- Housing for the rolling ball that carries the unpowered end of a small robot.
- Heights are from the floor. The ball is 9 mm, acetal, and must roll any way.
- Above: a brass hexagon post, 4.6 mm across flats, with its end at 11 mm and an M3 thread 5 mm deep.
- Below: a separate cap keeps the ball in. It snaps on from underneath, with a lip 13.03 mm in bore from 5.0 to 6.2 mm and an inner groove 13.5 mm across at 4.4 to 4.6 mm. Its inner floor is at 3.4 mm.
- Loads: 23 N up through the ball when a hand presses on the robot; 23 N sideways at 4.6 mm when it hits a wall.
- Dusty classroom floors. Screwed in by hand. 20,000 a year.

The ball should touch nothing but a smooth surface, yet a screw must leave the top only 2 mm above it. I mould the cup over the head of an M3 x 5 wafer screw, 0.8 mm thick. That leaves 0.6 mm of nylon above the head and 0.6 mm below it, and the dome stays closed.

Nylon slides well on acetal and takes knocks. The dome has 0.15 mm of play a side, and the load sits at its crown.

A wall hit makes 23 x 6.4 = 147 N mm at the post. Tipping about the post's chamfered edge, 2.2 mm out, that pulls the screw with 67 N, or 7 MPa of shear in the nylon over its head.

The outside is 12.8 mm across at the top. A bead 0.25 mm high runs all round near the foot, with a shallow lead-in and a steeper catch for the cap. The mould parts at the bead and is fed on the top face, clear of post and cap.

The model, in FreeCAD:

```python
"""Caster cup. The ball runs at the crown of a closed, smooth dome. The cup is moulded over its screw's head, and is screwed into the post by hand."""

import math

import FreeCAD as App
import Part
from FreeCAD import Vector

SHEET = 1.5
DECK_GAP = 23
AXLE_Z = 30
LOWER_Z = AXLE_Z - DECK_GAP / 2 - SHEET
M3 = 3
DRAFT = 0.6
EDGE_R = 0.5
LEAD_IN = 0.3
BALL_D = 9
BALL_PLAY = 0.15
POST_L = 6
CUP_D, CUP_TOP = 12.8, LOWER_Z - POST_L
CUP_FOOT, CUP_SKIN = 3.4, 0.6  # the skin lies over the moulded-in screw's head
BARB = 0.25
BARB_Z = 4.6
BARB_LAND = 0.2
BARB_RISE = 0.4
HEAD_D = 5
CASTER_SCREW_L, WAFER_H = 5, 0.8
CUP_FOOT_R = CUP_D / 2 + (CUP_TOP - BARB_Z) * math.tan(math.radians(DRAFT))
Z_AXIS = Vector(0, 0, 1)


def turned(*points):
    """A solid of revolution about z, from its (r, z) corners."""
    corners = [Vector(r, 0, z) for r, z in points]
    face = Part.Face(Part.makePolygon(corners + corners[:1]))
    return face.revolve(Vector(0, 0, 0), Z_AXIS, 360)


def boss(d, root, tip):
    """A drafted round boss, d across at its tip."""
    height = tip - root
    return Part.makeCone(d / 2 + height * math.tan(math.radians(DRAFT)), d / 2, height, Vector(0, 0, root))


def caster_stud():
    """The caster screw, in its place in the cup."""
    screw = make_caster_screw().rotated(Vector(0, 0, 0), Vector(1, 0, 0), 180)
    return screw.translated(Vector(0, 0, CUP_TOP - CUP_SKIN))


def bead_outline():
    """The (r, z) corners of the cup's bead, from the foot up: lead-in, land and catch."""
    wall, crest = CUP_FOOT_R, CUP_FOOT_R + BARB
    return [(wall - LEAD_IN / 2, CUP_FOOT), (crest, BARB_Z - BARB_LAND), (crest, BARB_Z), (wall, BARB_Z + BARB_RISE)]


def cross_screw(d, length, head_d, head_h, point=LEAD_IN):
    """A pan head screw with a cross recess; the head bears on z = 0."""
    head = Part.makeCylinder(head_d / 2, head_h)
    rim = [e for e in head.Edges if abs(e.CenterOfMass.z - head_h) < 1e-6]
    head = head.makeFillet(head_h * 0.6, rim)
    shank = turned((0, 0), (d / 2, 0), (d / 2, point - length), (d / 2 - min(point, d * 0.4), -length), (0, -length))
    screw = head.fuse(shank).removeSplitter()

    outline = [(-d * 0.55, head_h), (d * 0.55, head_h), (d * 0.15, head_h - d / 2), (-d * 0.15, head_h - d / 2)]
    corners = [Vector(x, -d / 8, z) for x, z in outline]
    slot = Part.Face(Part.makePolygon(corners + corners[:1])).extrude(Vector(0, d / 4, 0))
    return screw.cut(slot).cut(slot.rotated(Vector(0, 0, 0), Z_AXIS, 90))


def make_caster_screw():
    return cross_screw(M3, CASTER_SCREW_L, HEAD_D, WAFER_H)


seat = BALL_D / 2 + BALL_PLAY
cup = turned((0, CUP_FOOT), *bead_outline(), (CUP_D / 2, CUP_TOP), (0, CUP_TOP))
top_edge = [e for e in cup.Edges if isinstance(e.Curve, Part.Circle) and abs(e.CenterOfMass.z - CUP_TOP) < 1e-6]
cup = cup.makeFillet(EDGE_R, top_edge)

# a half-sphere dome over a drafted mouth
cup = cup.cut(Part.makeSphere(seat, Vector(0, 0, BALL_D - seat), Z_AXIS, 0, 90, 360))
cup = cup.cut(boss(2 * seat, CUP_FOOT, BALL_D - seat))
cup = cup.cut(caster_stud())

result = cup.removeSplitter()
Part.show(result)
```
